An air cylinder turns a gripper's shaft through 120° by pushing this part past a pinion of module 2 with 38 teeth, a 20° pressure angle and a 20 mm face. Taken from the pinion's axis, the cylinder's rod runs on a line 46 mm to the side and ends in an M10 stud that reaches 13 mm into the part. At the start of the turn the part's rod end lies 111.5 mm before the point of mesh, and it then moves 79.6 mm forward. At that start a tooth of the pinion points squarely at the part. A greased guide, 40 mm long and centred on the mesh, backs it at 56.05 mm from the axis, in a slot 20.2 mm wide. The cylinder pushes with up to 1.36 kN. Ten a year.

The guide and the pinion leave room for a 20 mm square, so I saw bright C45 bar, whose drawn faces can slide as they are, and cut the teeth into one side. The rod's line then falls in the middle of the bar, but the teeth take the push 8 mm to the side of it. This tips the bar with 1,360 N × 8 mm = 10.9 N m, while the teeth press it against the guide with 1,360 N × tan 20° = 495 N. Over half the guide's length, 20 mm, that force holds 9.9 N m, and only 1 N m is left for the rod.

At 129 mm long the rack still reaches 17.5 mm past the mesh at the start of the turn. Eighteen tooth gaps cover the 79.6 mm of travel with teeth to spare at both ends. The load on one tooth gives 1,360 N / (20 × 2 × 0.4) = 85 MPa, which C45 carries without hardening.

The M10 thread is 15 mm deep, for 13 mm of stud. An M5 set screw, 7 mm from the end, bears on the stud so that it cannot unscrew as the cylinder works back and forth.

The part in OpenSCAD (millimetres):

```openscad
// Rack. Its pitch line is the y axis, its rod end lies at y = 0, and its teeth point to -x.

$fn = 96;
eps = 0.01;

PITCH = 1.5;  // M10
MODULE = 2;
GEAR_W = 20;
RACK_H = 20;
RACK_L = 129;
RACK_START = -111.5;
RACK_GAPS = [-15:2];
RACK_THREAD = 15;
RACK_AXIS = RACK_H / 2 - MODULE;
RACK_SET_SCREW = [RACK_AXIS, 7];

half = PI * MODULE / 4;
slope = tan(20);
root = 1.25 * MODULE;

function core_depth(depth, pitch) = depth + 2 * pitch;

// A hole from z = 0 down.
module drilled(d, depth) {
    translate([0, 0, -depth])
        cylinder(d = d, h = depth + eps);
}

// A blind thread, with the core hole that runs on below it.
module tapped(d, pitch, depth) {
    drilled(d, depth);
    drilled(d - pitch, core_depth(depth, pitch));
}

// The gap between two teeth, open towards -x.
module gap() {
    tip = MODULE + eps;
    polygon([
        [-tip, -half - tip * slope],
        [root, root * slope - half],
        [root, half - root * slope],
        [-tip, half + tip * slope]
    ]);
}

module profile() {
    difference() {
        translate([-MODULE, 0])
            square([RACK_H, RACK_L]);
        for (k = RACK_GAPS)
            translate([0, k * PI * MODULE - RACK_START])
                gap();
    }
}

difference() {
    linear_extrude(height = GEAR_W, center = true)
        profile();
    translate([RACK_AXIS, 0, 0])
        rotate([90, 0, 0])
            tapped(10, PITCH, RACK_THREAD);
    translate([RACK_SET_SCREW[0], RACK_SET_SCREW[1], GEAR_W / 2])
        drilled(5, GEAR_W / 2);
}
```
